- Sits on a servo gear motor's shaft and turns the steered wheel of a tow tractor.
- Heights are from the circlip that holds it from below.
- Shaft 22 mm, with a shoulder at 30 mm. The key is 6 × 6 × 25, sunk 3.5 mm into the shaft, with its middle at 15 mm.
- It meshes with a ring gear of module 3, 88 teeth, 20° pressure angle. Centre distance 159 mm, teeth from 1 to 19 mm up.
- Motor and pinion are lowered together through a 70 mm hole.
- Torque 68 N m, 97 at peak, in both directions, often at a standstill.
- Greased. Each truck has one, 150 a year.

Centre distance and ring gear leave 18 teeth, just above the 17 at which a 20° tooth starts to be undercut. The tip circle is 60 mm, so the pinion passes the 70 mm hole with 5 mm to spare all round.

At 97 N m the tooth force is 3,590 N, and the flanks see about 1,000 MPa over the 18 mm mesh. C45 is therefore induction-hardened at the teeth, and the bore is ground afterwards to run true.

The toothed part is 20 mm long and covers the ring gear's teeth by 1 mm at each end. A hub 36 mm across adds 10 mm and fills the space up to the shoulder. It lets the whole 25 mm key bear: 8,800 N on 19 × 2.5 mm is 185 MPa. Teeth are hobbed, the keyway is broached.

The model, in build123d:

```python
"""Steering pinion. z runs up, and the circlip's upper face, the brief's zero, lies at z = 303."""

import math
from build123d import *

SIDES = (-1, 1)  # right, left
LEAD_IN = 0.5
H7_BORE = 0.02


def cos(degrees):
    return math.cos(math.radians(degrees))


STEER_MODULE = 3
STEER_TEETH = 18
STEER_BACKLASH = 0.2
STEER_KEY = (6, 6, 25, 3.5)
STEER_PINION_Z = (303, 323)
STEER_HUB = (36, 10)
STEER_SHAFT_D = 22
WAYS = {"x": Vector(1, 0, 0), "y": Vector(0, 1, 0), "z": Vector(0, 0, 1)}
CUT = Mode.SUBTRACT


def plane_at(axis, level):
    """Across x the sketch reads (y, z), across y (x, z), across z (x, y)."""
    return {"x": Plane.YZ.offset(level), "y": Plane.XZ.offset(-level), "z": Plane.XY.offset(level)}[axis]


def course(points, closed=False):
    """Lines and arcs through corners (u, v) or (u, v, radius)."""
    spots, runs = [Vector(p[0], p[1]) for p in points], []
    for k, spot in enumerate(spots):
        radius = points[k][2] if len(points[k]) > 2 and (closed or 0 < k < len(spots) - 1) else 0
        if not radius:
            runs.append((spot,))
            continue
        back, on = (spots[k - 1] - spot).normalized(), (spots[(k + 1) % len(spots)] - spot).normalized()
        half = math.acos(back.dot(on)) / 2
        reach = radius / math.tan(half)
        runs.append((spot + back * reach, spot + (back + on).normalized() * (radius / math.sin(half) - radius), spot + on * reach))
    edges = []
    for k, run in enumerate(runs):
        if len(run) == 3:
            edges.append(Edge.make_three_point_arc(*run))
        following = runs[(k + 1) % len(runs)][0]
        if (closed or k < len(runs) - 1) and (following - run[-1]).length > 1e-6:
            edges.append(Edge.make_line(run[-1], following))
    return Wire(edges)


def oblong(us, vs, radius=0):
    return [(us[0], vs[0], radius), (us[1], vs[0], radius), (us[1], vs[1], radius), (us[0], vs[1], radius)]


def about(middle, size):
    return middle - size / 2, middle + size / 2


def pad(axis, levels, points, mode=Mode.ADD):
    """Extrudes an outline along an axis, from one level to the other."""
    with BuildSketch(plane_at(axis, min(levels))) as sketch:
        add(Face(course(points, closed=True)))
    extrude(sketch.sketch, abs(levels[1] - levels[0]), dir=WAYS[axis], mode=mode)


def block(xs, ys, zs, radius=0, mode=Mode.ADD):
    pad("z", zs, oblong(sorted(xs), sorted(ys), radius), mode)


def turned(points, mode=Mode.ADD, at=Location()):
    """Revolves corners (radius, z) or (radius, z, chamfer) about z."""
    spots, outline = [Vector(p[0], p[1]) for p in points], []
    for k, spot in enumerate(spots):
        ends = [spot + (spots[j % len(spots)] - spot).normalized() * points[k][2] for j in (k - 1, k + 1)] if len(points[k]) > 2 else [spot]
        outline += [(end.X, end.Y) for end in ends]
    add(at * Solid.revolve(Plane.XZ * Face(course(outline, closed=True)), 360, Axis.Z), mode=mode)


def keyway_top(key, bore):
    return bore / 2 + key[1] - key[3] + 0.3


def half_tooth(module, teeth, radius, thickness):
    """Half the angle that a 20 degree involute tooth takes up at a radius, for its thickness on the pitch circle."""
    involute = lambda r: math.tan(angle := math.acos(min(module * teeth / 2 * cos(20) / r, 1))) - angle
    return thickness / (module * teeth) + involute(module * teeth / 2) - involute(radius)


def toothed_disc(module, teeth, backlash, levels):
    """A spur gear's rim and teeth; a tooth stands on +x."""
    pitch = module * teeth / 2
    root, tip = pitch - 1.25 * module, pitch + module
    foot = max(root, pitch * cos(20))
    flank = lambda r, k, s: Vector(r, 0).rotate(Axis.Z, 360 * k / teeth + s * math.degrees(half_tooth(module, teeth, r, math.pi * module / 2 - backlash)))
    edges = []
    for k in range(teeth):
        for s in SIDES:
            edges.append(Edge.make_three_point_arc(*[flank(r, k, s) for r in (foot, 0.6 * foot + 0.4 * tip, tip)]))
            if root < foot:
                edges.append(Edge.make_line(flank(root, k, s), flank(foot, k, s)))
        edges += [Edge.make_three_point_arc(*[flank(tip, k, s) for s in (-1, 0, 1)]), Edge.make_line(flank(root, k, 1), flank(root, k + 1, -1))]
    add(Solid.extrude(Pos(0, 0, levels[0]) * Face(Wire(edges)), (0, 0, levels[1] - levels[0])))


def bore_with_keyway(bore, key, levels):
    """An H7 bore with lead-ins and a DIN 6885 keyway toward +x."""
    (low, high), radius = levels, (bore + H7_BORE) / 2
    turned([(0, low), (radius + LEAD_IN, low), (radius, low + LEAD_IN), (radius, high - LEAD_IN), (radius + LEAD_IN, high), (0, high)], CUT)
    block((0, keyway_top(key, bore)), about(0, key[0]), levels, mode=CUT)


STEER_SHOULDER_Z = STEER_PINION_Z[1] + STEER_HUB[1]

hub = STEER_HUB[0] / 2
with BuildPart() as pinion:
    toothed_disc(STEER_MODULE, STEER_TEETH, STEER_BACKLASH, STEER_PINION_Z)
    turned([(0, STEER_PINION_Z[1]), (hub, STEER_PINION_Z[1]), (hub, STEER_SHOULDER_Z, 1), (0, STEER_SHOULDER_Z)])
    bore_with_keyway(STEER_SHAFT_D, STEER_KEY, (STEER_PINION_Z[0], STEER_SHOULDER_Z))

result = pinion.part
```
